- Keeps the rotor of a miniature motor from sliding back out of its bearings, and sets its end play to 0.05.
- Sits on a hardened shaft of 2.01 diameter (2 p6, so 2.006 to 2.012) and must stay where it is put.
- Datum: front face of the bush flange. A loose PTFE washer, 2.2 × 5 × 0.3, runs between that face and this part.
- A pinion on the same shaft begins at 2.1.
- A fixed bore of 6 surrounds it.
- Load: a 4 g rotor, thrown about by knocks. Up to 10,000 rpm.
- 500 a year.

A set screw has no room in a ring this small and would unbalance it at 10,000 rpm. A plain pressed ring can be pushed along the shaft until the end play is right. The press alone may not keep it there: a bore reamed to H7 can come out at 2.010 and the shaft at 2.006, which is 0.004 mm loose. So the ring is pressed on with retaining compound in its bore.

The bore is 2 mm on a 2.01 mm shaft. With 4 mm outside, the hoop stress is 210,000 × 0.005 × (1 + 0.25) / 2 = 656 MPa. The pressure on the shaft, 210,000 × 0.005 × (1 − 0.25) / 2 = 394 MPa, adds to it and makes 1,050 MPa, so even 42CrMo4, good for 750 MPa, yields in a layer at the bore. Its whole wall would yield only at a pressure of 750 × ln (4 / 2) = 520 MPa, and the tightest pair, with 0.012 mm of press, stays below 473 MPa. Mild steel of 235 MPa would yield right through at 163 MPa, so the ring is turned from 42CrMo4.

The 4 mm diameter gives the washer a flat shoulder and clears the surrounding bore by 1 mm. The length of 1.5 mm fits between washer and pinion with 0.25 mm to spare. All edges are broken by 0.15 mm, so it starts on the shaft either way round.

The model, in FreeCAD:

```python
"""Shaft collar. z = 0 is its face toward the washer, 0.35 in front of the bush flange; z points to the pinion."""

import FreeCAD as App
import Part
from FreeCAD import Vector

EDGE = 0.15  # on small pieces and outside seams
SHAFT_BORE = 2  # in pinion and collar; the smallest reamer
LOCK_COLLAR_D, LOCK_COLLAR_L = 4, 1.5

collar = Part.makeCylinder(LOCK_COLLAR_D / 2, LOCK_COLLAR_L)
collar = collar.cut(Part.makeCylinder(SHAFT_BORE / 2, LOCK_COLLAR_L))
rims = [e for e in collar.Edges if isinstance(e.Curve, Part.Circle)]
collar = collar.makeChamfer(EDGE, rims)

result = collar
Part.show(result)
```
